A desk robot of about 475 g walks without any balance sensor, so its left foot must hold it alone for half of every step. The datum is the ankle's fore-and-aft roll axis, 15.6 mm above the desk. The robot's middle plane, with the right foot beyond it, is 16 mm inward. During a step the weight comes to about 5 mm inward of the axis, and should stay 5 mm or more inside the sole's edge. The ankle's housing turns on the axis, its front face 8.5 mm ahead of its middle and its 1.5 mm thick, 13 mm long horn from 19.2 mm behind. A 5 mm pin, 3.2 mm long in its seat, is pressed in at the front. The housing is 14.5 mm thick with 3.5 mm corners, reaches 21.5 mm outward, and rolls 25 degrees each way. Its servo, 11.5 mm thick, stands out behind it: the ears reach as far outward as the housing, and the case ends 14.5 mm behind the middle. An M2.5 button-head screw, put in from behind, holds the horn. We build 200 robots a year.

The sole's outline does the balancing. It reaches 12.5 mm inward, which keeps 3.5 mm to the middle plane and leaves the weight 7.5 mm inside the edge. Outward it reaches 33 mm, forward 34 and back 29, with rounded corners.

The sole is 4.3 mm thick, but at 25 degrees the housing's outer corner dips 14.5 mm below the axis. A dish with 0.3 mm of play leaves 0.8 mm of sole at its deepest line. I accept this because the dish is only 24 mm long, and the sole keeps its full thickness before and behind it.

Two lugs carry the joint: 3.2 mm thick in front for the pin, 4 mm behind for the horn. The horn's pocket runs down and outward at 45 degrees, so its mouth opens upward and inward, and the ankle slides in from there.

At this volume it is an ABS print, made sole down.

The model, in FreeCAD:

```python
"""Foot left."""

import math
import FreeCAD as App
import Part
from FreeCAD import Vector

SERVO_L, SERVO_W = 23, 11.5
SERVO_AXIS = 6  # output from the lead's end of the case
SERVO_UP = 6
EARS_L = 32
SERVO_MID = SERVO_AXIS - SERVO_L / 2
HORN_HUB, HORN_ROOT, HORN_TIP, HORN_REACH, HORN_T = 7, 5.6, 3.8, 13, 1.5
HORN_TOP = 12.2
LEAD_IN = 0.4
SLEEVE_T, SLEEVE_DEPTH = 14.5, 17
SLEEVE_LONG = EARS_L / 2 - SERVO_MID  # from the axis to the far end
EARS_AT = SLEEVE_DEPTH / 2
CHEEK = 4
IDLER_CHEEK = 3.2
CHEEK_EDGE = 1
END_PLAY = 0.3
FORK_PLAY = 0.5
IDLER_FACE = -EARS_AT - FORK_PLAY
HORN_FACE = HORN_TOP - HORN_T  # from the ears to the face that the horn is let into
DRIVE_FACE = EARS_AT + HORN_FACE
FORK_FROM = IDLER_FACE - IDLER_CHEEK
HORN_WEB, HORN_CLEAR, HORN_SINK = 1, 2.8, 5.6
HORN_FIT, HORN_END_PLAY = 0.1, 0.15
PIN_BORE = 5
PIN_SINK = 0.5
BLOCK_CORNER = 3.5
ANKLE_Z, SOLE_T, SOLE_CORNER, SOLE_EDGE = 15.6, 4.3, 6, 1.2
SOLE = [(-12.5, -25), (-6.5, -34), (21, -34), (33, -14), (33, 16), (22, 29), (-7, 29), (-12.5, 23)]  # round the ankle
LUG = [(-6.3, -13), (-6.3, 6.2), (3.5, 6.2), (15, -3.3), (15, -13)]  # round the roll axis
LUG_CORNER, LUG_BLEND, FOOT_HORN_LEAN, DISH_PLAY = 4, 0.8, 45, 0.3
ANKLE_ROLL = 25

Y = Vector(0, 1, 0)
Z = Vector(0, 0, 1)


def ears(centre, out, along):
    """The placement of a servo's ears, from its sleeve's middle: z along the output, x toward the lead or along the horn."""
    return App.Placement(centre + out * EARS_AT, App.Rotation(along, out.cross(along), out, "ZXY"))


def rims(part, axis, level):
    """The edges that lie flat at this level along the axis."""
    return [e for e in part.Edges if all(abs(p.dot(axis) - level) < 1e-4 for p in e.discretize(3))]


def prism(points, way):
    """A closed polygon, extruded."""
    return Part.Face(Part.makePolygon(points + points[:1])).extrude(way)


def horn_outline():
    """The horn's pocket, with room at its hub, flanks and end, and open to the cheek's tip."""
    hub = HORN_HUB / 2 + HORN_FIT
    root = HORN_ROOT / 2 + HORN_FIT
    end = HORN_TIP / 2 + HORN_FIT
    tip = HORN_REACH - HORN_TIP / 2 + HORN_END_PLAY
    taper = math.atan2(root - end, tip)
    meet = math.pi / 2 - taper - math.acos(root * math.cos(taper) / hub)  # where the flank leaves the hub
    half = (math.pi / 2 + meet) / 2

    def on_hub(angle):
        return Vector(hub * math.cos(angle), hub * math.sin(angle), HORN_FACE)

    # flared way in for the hub
    mouth_low = Vector(-HORN_REACH, -hub - 2 * LEAD_IN, HORN_FACE)
    mouth_high = Vector(-HORN_REACH, hub + 2 * LEAD_IN, HORN_FACE)
    hub_low, hub_high = Vector(0, -hub, HORN_FACE), Vector(0, hub, HORN_FACE)
    tip_low, tip_high = Vector(tip, -end, HORN_FACE), Vector(tip, end, HORN_FACE)
    curves = [
        Part.LineSegment(mouth_low, hub_low),
        Part.Arc(hub_low, on_hub(-half), on_hub(-meet)),
        Part.LineSegment(on_hub(-meet), tip_low),
        Part.Arc(tip_low, Vector(tip + end, 0, HORN_FACE), tip_high),
        Part.LineSegment(tip_high, on_hub(meet)),
        Part.Arc(on_hub(meet), on_hub(half), hub_high),
        Part.LineSegment(hub_high, mouth_high),
        Part.LineSegment(mouth_high, mouth_low),
    ]
    return Part.Face(Part.Wire([c.toShape() for c in curves]))


def horn_seat():
    """The horn's pocket and its screw's hole, and the idler's bore in line."""
    outer = HORN_FACE + CHEEK
    pocket = horn_outline().extrude(Z * HORN_T)
    sink = CHEEK - HORN_T - HORN_WEB
    idler = FORK_FROM - EARS_AT
    return pocket.multiFuse([
        Part.makeCylinder(HORN_CLEAR / 2, CHEEK, Vector(0, 0, HORN_FACE)),
        Part.makeCylinder(HORN_SINK / 2, sink, Vector(0, 0, outer - sink)),
        Part.makeCylinder(PIN_BORE / 2, IDLER_CHEEK, Vector(0, 0, idler)),
        Part.makeCone(PIN_BORE / 2 + PIN_SINK, PIN_BORE / 2, PIN_SINK, Vector(0, 0, idler)),
        # the pin's barb comes out here
        Part.makeCone(PIN_BORE / 2, PIN_BORE / 2 + LEAD_IN, LEAD_IN, Vector(0, 0, idler + IDLER_CHEEK - LEAD_IN)),
    ]).removeSplitter()


def leaning(degrees):
    """Upward, leaning toward +x."""
    return Vector(math.sin(math.radians(degrees)), 0, math.cos(math.radians(degrees)))


FOOT_HORN = ears(Vector(0, 0, 0), Y, leaning(180 - FOOT_HORN_LEAN))


def make_foot_left():
    sole_top = SOLE_T - ANKLE_Z
    part = prism([Vector(x, y, -ANKLE_Z) for x, y in SOLE], Z * SOLE_T)
    part = part.makeFillet(SOLE_CORNER, [e for e in part.Edges if e.BoundBox.ZLength > 1])
    part = part.makeFillet(SOLE_EDGE, rims(part, Z, sole_top))
    part = part.makeChamfer(LEAD_IN, rims(part, Z, -ANKLE_Z))

    for face, thick, way in ((IDLER_FACE, IDLER_CHEEK, -1), (DRIVE_FACE, CHEEK, 1)):
        lug = prism([Vector(x, face, z) for x, z in LUG], Y * (way * thick))
        corners = [e for e in lug.Edges if e.BoundBox.YLength > 1 and e.CenterOfMass.z > LUG[0][1] + 1]
        lug = lug.makeFillet(LUG_CORNER, corners)
        part = part.fuse(lug).removeSplitter()
        edges = [e for e in rims(part, Y, face + way * thick) if e.CenterOfMass.z > sole_top + 0.1]
        part = part.makeFillet(CHEEK_EDGE, edges)

    top = [f for f in part.Faces if isinstance(f.Surface, Part.Plane) and abs(f.CenterOfMass.z - sole_top) < 1e-4][0]
    roots = [w for w in top.Wires if not w.isSame(top.OuterWire)]
    part = part.makeFillet(
        LUG_BLEND,
        [e for root in roots for e in root.Edges if not IDLER_FACE - 0.1 < e.CenterOfMass.y < DRIVE_FACE + 0.1],
    )

    seat = horn_seat()
    seat.Placement = FOOT_HORN
    part = part.cut(seat)

    # dish for the ankle block's swing
    depth = EARS_AT + SERVO_UP - IDLER_FACE + END_PLAY
    width = SERVO_W + 2 * DISH_PLAY
    swing = Part.makeBox(2 * EARS_L, depth, width, Vector(-EARS_L, IDLER_FACE, -width / 2))
    swing = swing.common(Part.makeCylinder(math.hypot(SLEEVE_LONG, SERVO_W / 2), depth, Vector(0, IDLER_FACE, 0), Y))
    length, height = EARS_L + 2 * DISH_PLAY, SLEEVE_T + 2 * DISH_PLAY
    block = Part.makeBox(length, depth, height, Vector(-SERVO_MID - length / 2, IDLER_FACE, -height / 2))
    block = block.makeFillet(BLOCK_CORNER + DISH_PLAY, [e for e in block.Edges if e.BoundBox.YLength > 1])
    swing = swing.fuse(block).removeSplitter()
    swing.rotate(Vector(0, 0, 0), Y, ANKLE_ROLL)
    return part.cut(swing).removeSplitter()


result = make_foot_left()
Part.show(result)
```
